- Clear window in a guard wall beside a pallet lift. Operators watch the load through it, and cans may fall against it.
- Opening: 580 x 895 mm in a frame of welded stainless tube. Datum: the middle of the opening.
- Six flat tabs behind the window carry M5 threads, 272 mm either side of the middle, at mid-height and 429.5 mm above and below it. The screws have 15 mm washers.
- Room: up to 16 mm of depth in front of the tabs, screw heads not counted.
- Temperature swings of 40 K; splashes and wiping.
- 72 a year.

A guard window must not break into pieces when a can hits it, which rules out plain glass and makes acrylic a risk. Polycarbonate is tough and clear. I take 5 mm sheet, routed to outline and holes in one clamping, which needs no tooling.

The pane measures 574 x 889 mm, 3 mm smaller than the opening all round, with 6 mm corner radii. Polycarbonate grows about 0.065 mm per metre and kelvin, so 40 K makes 2.3 mm over the full height. The gap takes that.

The six holes are 9 mm for M5 screws, which gives 2 mm of play to each side. The corner holes lie 508 mm from the middle and move about 1.3 mm away from it, so no screw is pushed against an edge, where cracks would start. A 15 mm washer still covers the hole when the pane has shifted by the full 2 mm.

The model, in FreeCAD:

```python
"""Pane."""

import FreeCAD as App
import Part
from FreeCAD import Vector

SIDES = (-1, 1)  # left and right of the middle
WALL_L = 1840
WALL_H = 1140
BAR = 25
KICK_H = 220
BAY_PITCH = (WALL_L - BAR) / 3
OPENING_W, OPENING_H = BAY_PITCH - BAR, WALL_H - BAR - KICK_H
PANE_T = 5
PANE_GAP = 3
PANE_HOLE = 9
TAB_HOLE = 18
PANE_SCREWS = [(s * (OPENING_W / 2 - TAB_HOLE), k * (OPENING_H / 2 - TAB_HOLE)) for s in SIDES for k in (-1, 0, 1)]

w, h = OPENING_W - 2 * PANE_GAP, OPENING_H - 2 * PANE_GAP
pane = Part.makeBox(w, h, PANE_T, Vector(-w / 2, -h / 2, 0))
corners = [e for e in pane.Edges if abs(e.Length - PANE_T) < 1e-6]
pane = pane.makeFillet(6, corners)

# wide holes let it grow
holes = [Part.makeCylinder(PANE_HOLE / 2, PANE_T + 2, Vector(x, y, -1)) for x, y in PANE_SCREWS]
pane = pane.cut(holes)

result = pane
Part.show(result)
```
